Requirements for the cover of a battery box on a portable water cannon:

- The box is sheet steel, 181 × 95 mm outside, open at the top.
- A foam seal 3 mm thick lies on its rim and should be squeezed to 2.
- Four M3 threads are fixed in the long sides, 50 mm to each side of the middle and 11 below the rim.
- Spray comes from above and from all sides, and the cannon is also carried and laid down.
- The cover comes off only when the battery is serviced; small tools are allowed.
- It is seen from all sides, and hands touch it.
- 50 a year.

Threads in the box's sides call for a skirt, so the lid is a shallow tray: 1.5 mm DC01, laser cut, bent up on four sides, welded at the corners and powder coated.

Outside it measures 184.6 × 98.6, which leaves 0.3 mm a side between skirt and box. The skirt is 20 mm high, deep enough to cover the threads and to shed spray below the rim.

The screw holes set the squeeze. They lie 14.5 below the lid's outer face: 11 to the threads, 2 for the pressed seal and 1.5 of sheet. The lid is pushed down by 1 mm while the screws go in. At 3.4 mm the holes give M3 screws a little play.

Open corners in the skirt would save a weld, but there the seal can't be trusted to keep the water out. The openings run up through the bends into the top, whose flat sheet ends 3 mm inside the outer size. At the corners it so presses the seal on only 0.3 mm of the box's 1.5 mm rim, and on none if the lid sits 0.3 to one side, while spray falls in from above. So the four corners are TIG welded shut over their whole height, flush inside, where they keep the 0.3 mm to the box, and dressed round outside. The round has the bends' outer radius, 3 mm, and leaves 0.9 mm of metal at the thinnest.

The seal needs a change too. It reaches 1 mm over the rim, but its corners have a radius of 3 mm. At the box's two square inner corners that leaves an overlap of only 0.2 mm, and none if the lid sits 0.3 to one side. The seal's designer is asked for a radius of 1 mm, which keeps the full 1 mm there; until it is cut so, these two corners stay the weak spots.

The laser leaves the cut edges sharp, and hands touch them. They are brushed round, 0.3 to 0.5, before the lid is coated; this isn't drawn.

The model, in CadQuery:

```python
"""Box lid, drawn upside down: its outer face lies on z = 0 and the skirt rises from it."""

import cadquery as cq

CLEAR = {3: 3.4, 4: 4.5, 5: 5.5, 6: 6.6, 8: 9, 10: 11, 12: 13.5}
BOX_W = 181
BOX_D = 95
BOX_T = 1.5
LID_H = 20
LID_SCREW_X = 50
LID_SCREW_DOWN = 11


def tray(length, width, height, t):
    """A floor on z = 0 with four flanges, bent with radius t inside; the sizes are outside.
    The corners are welded shut over their whole height, flush inside and dressed outside to the bends' radius."""
    body = (
        cq.Workplane("XY")
        .box(length, width, height, centered=(True, True, False))
        .edges("|Z or <Z")  # all but the skirt's free edge
        .fillet(2 * t)
    )
    room = (
        cq.Workplane("XY", origin=(0, 0, t))
        .box(length - 2 * t, width - 2 * t, height, centered=(True, True, False))
        .edges("<Z")
        .fillet(t)
    )
    return body.cut(room)


LID_GAP = 0.3
LID_LIFT = 2

# The cut edges are brushed round, 0.3 to 0.5, before the lid is coated; this isn't drawn

lid = tray(BOX_W + 2 * (BOX_T + LID_GAP), BOX_D + 2 * (BOX_T + LID_GAP), LID_H, BOX_T)

screw_z = LID_SCREW_DOWN + LID_LIFT + BOX_T
screw_holes = (
    cq.Workplane("XZ")  # sketches of (x, z), along -y
    .pushPoints([(LID_SCREW_X, screw_z), (-LID_SCREW_X, screw_z)])
    .circle(CLEAR[3] / 2)
    .extrude(BOX_D, both=True)
)

result = lid.cut(screw_holes)
```
